The last spur wheel in a robot wrist's twist drive sits on the shaft of a bevel pinion and turns it. Positions are measured from the face of the bearing behind the wheel.

- Shaft: 17.01 mm seat, with a 5 mm wide key. The wheel is pushed on until it meets the bearing.
- Bearing: 17 × 30 × 7 mm, with its inner ring about 21 mm across at the face. Only that ring may be touched.
- Driving pinion: 23 teeth, module 1, 20°, case-hardened, from 0.5 to 7 mm, on a fixed centre 30 mm away. The pair is to have 0.07 mm of backlash, without adjustment.
- Torque: 3.2 N m rated, 6.7 N m peak, both ways; up to 425 rpm.
- Grease lubrication.
- Quantity: 2,000 a year.

Centres that can't be adjusted make the wheel's run-out the main worry. Hardening after cutting would distort it. I take 42CrMo4 already tempered to about 30 HRC, grind the bore, then hob the teeth on that bore as the last step. Against a hardened pinion this is hard enough for a peak tooth force of 6.7 / 0.0185 = 360 N.

The 30 mm centres and the 23-tooth mate give 37 teeth, 39 mm over the tips. They are 6 mm wide, inside the pinion's 6.5, and thinned by 0.035 mm for half the backlash.

The bore is 16.98 mm, 0.03 under the shaft. That shrink fit should hold about 45 N m by itself, so the key in its 5 mm keyway is only a second hold. A collar 19.5 mm across and 0.5 mm high stands on the bearing side. It bears on the inner ring and keeps the wheel's web off the outer one.

The model, in CadQuery:

```python
"""Output gear, built about Z. The bearing's face lies at z = 58.5, and the wheel stands on it toward +Z."""

import math
import cadquery as cq

TIGHT = 0.01
SHRUNK = 0.03
FIXED_MESH = 0.035
OUTPUT_GEAR = (1, 37, 59, 65, FIXED_MESH)  # module, teeth, start, end, thinned: its share of the backlash
GEAR_FLOOR = 58.5
BEVEL_BEARING = (17, 30, 7)


def tip_d(module, teeth):
    return module * (teeth + 2)


KEYS = {17: (5, 10.8)}  # DIN 6885: width, and the hub's keyway from the axis


def tooth_gaps(gear):
    """What the hob takes from a blank: all that lies outside the 20 degree involute teeth."""
    m, n, start, end, thinned = gear
    angle = math.radians(20)
    pitch = m * n / 2
    base, root, tip = pitch * math.cos(angle), m * (n / 2 - 1.25), tip_d(m, n) / 2 + 0.1

    def involute(a):
        return math.tan(a) - a

    def half(r):
        return (math.pi * m / 2 - thinned) / (m * n) + involute(angle) - involute(math.acos(min(base / r, 1)))

    def at(r, k, side):
        a = math.tau * k / n + side * half(r)
        return r * math.cos(a), r * math.sin(a)

    gaps = cq.Workplane("XY", origin=(0, 0, start)).circle(tip + 1).moveTo(*at(root, 0, -1))
    for k in range(n):
        if k:
            gaps = gaps.lineTo(*at(root, k, -1))
        gaps = (
            gaps.lineTo(*at(base, k, -1))
            .threePointArc(at(pitch, k, -1), at(tip, k, -1))
            .lineTo(*at(tip, k, 1))
            .threePointArc(at(pitch, k, 1), at(base, k, 1))
            .lineTo(*at(root, k, 1))
        )
    return gaps.close().extrude(end - start)


def keyway(bore, start, end):
    width, to = KEYS[bore]
    return cq.Workplane("XY", origin=(0, 0, start)).box(to, width, end - start, centered=(False, True, False))


GEAR_SHAFT, GEAR_SHOULDER = BEVEL_BEARING[0], 19.5
GEAR_SEAT = GEAR_SHAFT + TIGHT

module, teeth, start, end, _ = OUTPUT_GEAR
size = 0.3  # chamfer on the square outer corners
bore_r = (GEAR_SEAT - SHRUNK) / 2
tip_r = tip_d(module, teeth) / 2

blank = (
    cq.Workplane("XZ")
    .polyline([
        (GEAR_SHOULDER / 2, GEAR_FLOOR),
        (GEAR_SHOULDER / 2, start),
        (tip_r - size, start),
        (tip_r, start + size),
        (tip_r, end - size),
        (tip_r - size, end),
        (bore_r + size, end),
        (bore_r, end - size),
        (bore_r, GEAR_FLOOR + size),
        (bore_r + size, GEAR_FLOOR),
    ])
    .close()
    .revolve(360, (0, 0, 0), (0, 1, 0))
)

result = blank.cut(tooth_gaps(OUTPUT_GEAR)).cut(keyway(GEAR_SHAFT, GEAR_FLOOR, end))
```
